We need something for eight M6 screws to pull against inside the thin steel cup of a strain wave gear. The cup's floor is 0.6 mm thick, and 3 mm at its boss, which is 40 mm across, with a 20 mm centre bore and eight 6.6 mm holes on a 30 mm circle. The screws come from the front, when nobody can reach inside the cup any more. Their tips end 8.7 mm beyond the floor's inner face, and each is tightened to about 14 kN.

A fast shaft begins 10.2 mm beyond that inner face. A 16 mm tube passes through the middle and turns with the cup. Its O-ring lies in a groove 18.4 mm across, which is open towards the cup's front face and needs a wall there. The room holds gear grease. Make 1,500 a year.

Since no spanner reaches inside the cup, one ring serves as the nut for all eight screws. It is 40 mm across, like the boss, and 8 mm thick, which leaves 2.2 mm to the shaft. Eight M6 threads run right through it. At 14 kN each thread sees about 14,000 / (0.75 × π × 6 × 8) = 124 MPa in shear, which C45 carries easily.

A 19.96 mm spigot, 2.8 mm long, fits the cup's bore. It centres the ring and is bonded there, so that the threads stay in line with the holes until the screws arrive. The spigot's end also closes the open side of the O-ring's groove, because its 16.4 mm bore is smaller than the groove's 18.4 mm. The ring is turned, then drilled and tapped in a jig.

The part in FreeCAD (millimetres):

```python
"""Large cup ring. The inner face of the cup's floor, on which it seats, is at z = -45; Z points into the cup, towards the shaft."""

import math
import FreeCAD as App
import Part
from FreeCAD import Vector

EDGE = 0.3  # broken edges
SLIP = 0.04  # play of a pilot, taken off the shaft
RING_PILOT = 1.5

# housing
nose_z = -63
# output bearing
bearing_w = 13
bearing_z = nose_z - RING_PILOT
bearing_back = bearing_z + bearing_w
hub_back = bearing_back + 5  # the lip that bears this clamping
# strain wave gear
boss_d, boss_bore, boss_t = 40, 20, 3
cup_pcd, cup_count, cup_screw = 30, 8, (6, 20)  # by friction they pass 250 N m
cup_ring_t = 8
cup_z = hub_back - 1.5
# wire tube
tube_d = 16


def polar(r, angle):
    return r * math.cos(math.radians(angle)), r * math.sin(math.radians(angle))


def circle_of(pcd, angles):
    return [polar(pcd / 2, a) for a in angles]


def evenly(count, start=0):
    return [start + 360 * k / count for k in range(count)]


def chamfered(corners):
    """(diameter, z) or (diameter, z, chamfer) round a half section, as points on the XZ plane with the chamfers cut."""
    points = [Vector(c[0] / 2, 0, c[1]) for c in corners]
    out = []
    for k, (corner, p) in enumerate(zip(corners, points)):
        beside = points[k - 1], points[(k + 1) % len(points)]
        out += [p + (q - p).normalize() * corner[2] for q in beside] if len(corner) > 2 else [p]
    return out


def half_section(corners):
    points = chamfered(corners)
    return Part.Face(Part.makePolygon(points + points[:1]))


def cup_ring_section():
    """The nut of all cup screws. Its spigot is bonded in the cup's bore, and closes the tube seal's gland."""
    bore, spigot, tip, face = tube_d + 0.4, boss_bore - SLIP, cup_z + 0.2, cup_z + boss_t
    return [(bore, tip), (spigot, tip, 0.2), (spigot, face), (boss_d, face, EDGE), (boss_d, face + cup_ring_t, EDGE), (bore, face + cup_ring_t, EDGE)]


def cup_ring_holes():
    return [Part.makeCylinder(cup_screw[0] / 2, cup_ring_t, Vector(x, y, cup_z + boss_t))
            for x, y in circle_of(cup_pcd, evenly(cup_count))]


ring = half_section(cup_ring_section()).revolve(Vector(0, 0, 0), Vector(0, 0, 1), 360)
result = ring.cut(cup_ring_holes())
Part.show(result)
```
